The middle of a transformer tank's wall is thin folded sheet that can carry neither a lifting lug's pull nor its leverage. A member inside the tank must lead both down to the stiff lower part.

Heights are from the floor plate's top; distances are inward from the inner face of the bands.

- Lower band: 0 to 147. Upper band: 862 to 913. Flange: 913 to 921, with the same inner face. The member may be welded to all of these and to the floor.
- Nothing may rise above 921, where the cover's gasket seats.
- Between the bands the thin wall stands 6 further out and must stay free.
- Room inward: 40. In transport the core pushes the member outward: 4.4 kN, 806 up.
- The lug pulls up with 7.2 kN, 88 outside the bands' inner face and 3 to one side of the member's middle.
- Hot oil.
- Yearly need: 2,400.

This is a beam as much as a tie, since the lug pulls well outside it. I use a plain flat bar, 32 x 16, set on edge with its 32 pointing inward, and sawn to 921 so that it reaches from the floor to the flange's top.

The pull acts 88 + 16 = 104 from the bar's middle. If the bar took all of that leverage, it would see 7,200 x 104 / 2,731 = 274 MPa in bending and 7,200 / 512 = 14 MPa in tension. The 3 sideways add 7,200 x 3 / 1,365 = 16, which makes 304 in all. S355 yields at 355. Laid flat, the same bar has half the section modulus and would reach about 530 MPa, so it must stand on edge.

The core's push gives only 4,400 x 56 x 659 / 715 / 2,731 = 83 MPa between the bands. The bar is welded on, without holes.

CAD program (CadQuery, mm):

```python
"""Lifting tie. On edge behind a lug, from floor to flange: it takes the lug's pull and leverage past the thin wall to the lower band.

The bar stands on z = 0, the floor plate's top; x points outward from its middle, which lies 16 inward of the bands' inner face.
FLOOR_Z, COVER_Z, UNDER_COVER and FLANGE_TOP are heights from the ground, 105 more than from the floor plate's top."""

import cadquery as cq

SQUEEZED = 0.75  # the share of its free thickness that the cover's gasket keeps when bolted down
SKID_H = 100
FLOOR_T = 5
FLOOR_Z = SKID_H + FLOOR_T
GASKET_T = 8
GASKET_STOP_D = GASKET_T * SQUEEZED
COVER_Z, COVER_T = 1038, 6
UNDER_COVER = COVER_Z - COVER_T
FLANGE_TOP = UNDER_COVER - GASKET_STOP_D
LIFTING_TIE_W, LIFTING_TIE_T = 32, 16
length = LIFTING_TIE_W
width = LIFTING_TIE_T
height = FLANGE_TOP - FLOOR_Z

result = cq.Workplane("XY").box(length, width, height, centered=(True, True, False))
```
